- Joins the two lower sprockets on one side of a chain lift and turns a height sensor.
- Datum: the front sprocket's mid-plane, x = 0; the rear one is at x = 302.
- Sprockets and bearings have 1/2 inch hexagon bores. Each sprocket's hub reaches 13 mm towards its bearing and 3.2 mm towards the middle.
- The bearings' inner faces are at x = -13.2 and 315.2, their outer faces at -21.1 and 323.1.
- The sensor's 6.35 mm round shaft points forward on the same axis, with its tip at x = 322.1. Its fixed bush begins at x = 335.2.
- The sprockets must stay in line within about 0.5 mm.
- Load: up to 700 N upward at each sprocket, with little torque.
- Four a year. One piece should fit either side of the robot; only one side has the sensor.

Hexagon bores call for hexagon bar, which drives both sprockets without keys. I use 12.7 mm 7075-T6, sawn to 359 mm and chamfered at both ends so that it threads through the bearings.

Each sprocket sits between a bearing and a retaining clip on its inner side. The two clips also hold the shaft endways, so the ends need no shoulders. Their grooves are 10 mm in diameter and are the weakest section. With 700 N acting 17 mm from the bearing, the bending moment is 12 N m and the stress there 12,000/98 = 122 MPa, a quarter of the alloy's yield.

The rear end has a 6.4 mm hole, 14 mm deep, for the sensor's shaft, and a cross hole for an M3 set screw 6 mm from the end. It stops 1.2 mm short of the sensor's bush. Both shafts get these holes, so one spare fits either side.

CAD program (OpenSCAD, mm):

```openscad
// Lower lift shaft, drawn along z from its front end; the brief's x = 0 is at z = 25.
//
// LIFT_X, LOWER_SHAFT and POT_SET_X are measured along the robot, where the front sprocket stands at 96.

$fn = 96;
eps = 0.01;

HEX = 12.7;
END_PLAY = 0.2;
CLIP_T = 1.2;
CLIP_GROOVE = 10.0;
LIFT_HUB = [13.0, 3.2];
LIFT_X = [96.0, 398.0];
LOWER_SHAFT = [71.0, 430.0];
POT_SET_X = 424.0;

module prism(across, length) {
    linear_extrude(length)
        circle(r = across / 2 / cos(30), $fn = 6);
}

// A groove for a clip whose near face is at x.
module groove(x) {
    translate([0, 0, x - 0.02])
        rotate_extrude()
            translate([CLIP_GROOVE / 2, 0])
                square([HEX - CLIP_GROOVE / 2, CLIP_T + 0.05]);
}

module end_chamfer() {
    rotate_extrude()
        polygon([[6.2 - eps, -eps], [8, -eps], [8, 1.8]]);
}

// Half-inch hexagon bar along z, grooved at each of clips, chamfered at both ends.
module hexagon_shaft(length, clips) {
    difference() {
        prism(HEX, length);
        for (x = clips)
            groove(x);
        end_chamfer();
        translate([0, 0, length])
            mirror([0, 0, 1])
                end_chamfer();
    }
}

NOSE = LIFT_HUB[1] + END_PLAY;
LOWER_CLIPS = [LIFT_X[0] + NOSE, LIFT_X[1] - NOSE - CLIP_T];

start = LOWER_SHAFT[0];
end = LOWER_SHAFT[1];

difference() {
    hexagon_shaft(end - start, [for (x = LOWER_CLIPS) x - start]);

    // Bore in the rear end
    translate([0, 0, end - start - 14])
        cylinder(d = 6.4, h = 14 + eps);

    // Set screw hole, from the +y flat into the bore
    translate([0, HEX / 2 + eps, POT_SET_X - start])
        rotate([90, 0, 0])
            cylinder(d = 3, h = HEX / 2 + eps);
}
```
